The rear of a gripper's pressure housing needs a removable closure that also lets the motor's cable in. Datum: the housing's end face, inward positive.

- Housing: 28 mm bore for the first 12 mm, 27 mm beyond, 32 mm outside; sealed with a 1.5 mm cord O-ring.
- Union nut: its lip, 1.5 mm thick with a 28.2 mm opening, clamps a flange of up to 30.8 mm diameter, 2.5 mm thick.
- Cable penetrator: M8 thread, 7 mm long, on the axis. Its sealing base, 12.8 mm across, needs a flat outside the nut.
- Inside, the motor's solder tags end 18 mm from the datum. A small plug and its slack wire must fit between them and the closure.
- 1.5 MPa of sea pressure from outside. 100 a year.

Pressure drives this part into its seat, so it only needs a good radial seal and a stiff floor. It is turned from 6061-T6 bar and anodised.

The spigot is 27.94 mm in diameter and 10 mm long. Its O-ring groove is 5 to 7 mm in, and squeezes a 1.5 mm cord to 1.15 mm, or 23%. A flange of 30.6 x 2.5 mm rests on the housing's end. Outside it a 28 mm boss rises another 2.5 mm, through the nut's lip and 1 mm beyond, so the penetrator seals on a face that the nut can't foul.

The floor is 8 mm thick, set by the 7 mm thread of the penetrator. As a plate it is barely loaded: about 1.24 x 1.5 x (14 / 8)² = 6 MPa if it were solid, and about twice that, 12 MPa, at the edge of the penetrator's hole. Behind it the spigot is hollowed to 21 mm. That adds 7 mm to the 8 mm between the spigot and the motor's tags, and the plug with its loop of wire lies there.

CAD program (CadQuery, mm):

```python
"""Gripper cap."""

import cadquery as cq

GRIP_BORE = 28
PLUG_FLANGE = (30.6, 2.5)
GLAND = {1.5: (1.15, 2), 2: (1.65, 2.65)}  # O-ring cord: depth and width of its groove


def half_section(*corners):
    """The half section of a turned piece about Z, from corners (diameter, z)."""
    return cq.Workplane("XZ").polyline([(d / 2, z) for d, z in corners]).close()


def groove(d, root, start, end):
    return [(d, start), (root, start), (root, end), (d, end)]


def seal_groove(bore, z, cord):
    """The O-ring groove of a spigot that is 0.06 under its bore."""
    depth, width = GLAND[cord]
    return groove(bore - 0.06, bore - 2 * depth, z, z + width)


def tube_plug(y):
    """Corners of the flange and sealed spigot that close the gripper's tube at y."""
    (d, t), spigot = PLUG_FLANGE, GRIP_BORE - 0.06
    return [(GRIP_BORE, y - t), (d, y - t), (d, y), (spigot, y), *seal_groove(GRIP_BORE, y + 5, 1.5), (spigot, y + 10)]


cap = (
    half_section((8, -5), (GRIP_BORE, -5), *tube_plug(0), (21, 10), (21, 3), (8, 3))
    .revolve(360, (0, 0, 0), (0, 1, 0))
    .faces(">Z").edges().chamfer(0.5)
    .faces("<Z").edges(cq.selectors.RadiusNthSelector(-1)).chamfer(0.5)
)

result = cap
```
